- Closes the wiring space at the back of a lamp base, and carries a glued felt pad on which the lamp stands or leans on the wall.
- Datum: base axis and wall plane; angles from 3 o'clock, with the hanging loop at 90°.
- Seats on an iron ring, radius 62 to 71 mm, 4 mm from the wall. The felt takes the last 1 mm.
- Held by four M3 countersunk screws at radius 66.5 mm, at 30, 150, 210 and 330°. Their heads must lie below the felt.
- Sits inside a thin metal rim, 163.4 mm inside diameter.
- Must leave free the loop's tail, 20 mm wide, from 60.5 mm radius outward.
- Load: a 1.9 kg lamp standing on it. Mains cores lie behind it, so it should not conduct. Dry rooms.
- 1,000 a year.

Seat and felt leave exactly 3 mm, and the load is small, so a 3 mm MDF sheet does the job. It does not conduct, it takes glue well, and a laser cuts the outline without tooling. The four holes are then drilled and countersunk.

The disc is 162 mm across, 0.7 mm clear of the rim all round, so it drops in without scraping and still supports the felt almost to the edge, where the lamp would tip. The notch is 20.8 mm wide and starts at 60.1 mm radius, 0.4 mm clear of the loop's tail on three sides.

The screw holes are 3.4 mm with 6.8 mm countersinks. These go 1.7 mm deep and leave 1.3 mm of board under the cone.

The part in CadQuery (millimetres):

```python
"""Backing disc. Z = 0 is the felt face, 1 mm from the wall; Z points away from the wall and Y toward the hanging loop."""

from math import cos, radians, sin
import cadquery as cq

BASE_R = 82.5
BACKING_T = 3
BACKING_R = 81
SCREW_R = 66.5
M3_HOLE = 3.4
M3_SINK = 6.8
BACKING_SCREWS = [(SCREW_R * cos(radians(a)), SCREW_R * sin(radians(a))) for a in (30, 150, 210, 330)]
LOOP_W = 20
TAIL_L = 22
TAIL_PLAY = 0.4
NOTCH_W = LOOP_W + 2 * TAIL_PLAY

backing = (
    cq.Workplane("XY")
    .circle(BACKING_R)
    .extrude(BACKING_T)
    .moveTo(0, BASE_R)
    .rect(NOTCH_W, 2 * (TAIL_L + TAIL_PLAY))
    .cutBlind(BACKING_T)
    .faces("<Z")
    .workplane(origin=(0, 0, 0))
    .pushPoints(BACKING_SCREWS)
    .cskHole(M3_HOLE, M3_SINK, 90)
)

result = backing
```
